We need the short column inside each side frame that carries a gantry leg. Heights are from the floor. It stands on the frame's outer sill, whose top is at 70 mm and which is 40 mm wide, flush with the frame's outer face. A cross tube 100 mm wide meets the sill there at the same height. Against your outer face comes a plate 15 mm thick and 110 mm wide, reaching up to 430 mm; the leg bolts to it. A frame rib stands 50 mm ahead of the leg's centre line and should touch you.

Gantry cables cross sideways at 235 mm height, in a bushing for a 50 mm hole. The leg brings 1.7 kN down, 40 mm outside the frame's outer face, and 150 N fore or aft at 2,450 mm height. Indoors, 80 a year.

The column links a sill, a rib and a plate that are all steel, so I weld it in and choose S235 tube, sawn to length. A 100 x 50 x 3 mm section matches the cross tube's 100 mm width and puts its front face on the rib. It is 360 mm long, from the sill at 70 mm to the plate's top at 430 mm.

The 50 mm side is wider than the sill, so its inner 10 mm stands on the cross tube. The cable hole goes through both broad walls, 165 mm above the foot. The fore-and-aft pull gives 150 N x 2.2 m = 330 N m there. The hole lies round the neutral axis for that bending, so it costs little: about 16 MPa. The load's 65 mm offset from the tube's centre adds 110 N m the other way, about 14 MPa at the hole.

CAD program (FreeCAD, mm):

```python
"""Stanchion. Origin: the middle of its foot, 70 mm above the floor."""

import FreeCAD as App
import Part
from FreeCAD import Vector

SILL, SILL_Z = 40, 30
SILL_TOP = SILL_Z + SILL
UPRIGHT_W = 50
UPRIGHT_D = 100
STANCHION_TOP = 430
FOOT_CABLE_Z = 235
X = Vector(1, 0, 0)


def rounded_bar(w, h, radius, length):
    bar = Part.makeBox(w, h, length, Vector(-w / 2, -h / 2, 0))
    return bar.makeFillet(radius, [e for e in bar.Edges if e.BoundBox.ZLength > length / 2])


def box_tube(w, h, wall, length):
    outer = rounded_bar(w, h, 2 * wall, length)
    inner = rounded_bar(w - 2 * wall, h - 2 * wall, wall, length)
    return outer.cut(inner)


part = box_tube(UPRIGHT_W, UPRIGHT_D, 3, STANCHION_TOP - SILL_TOP)
part = part.cut(Part.makeCylinder(50 / 2, 2 * UPRIGHT_W, Vector(-UPRIGHT_W, 0, FOOT_CABLE_Z - SILL_TOP), X))

result = part
Part.show(result)
```
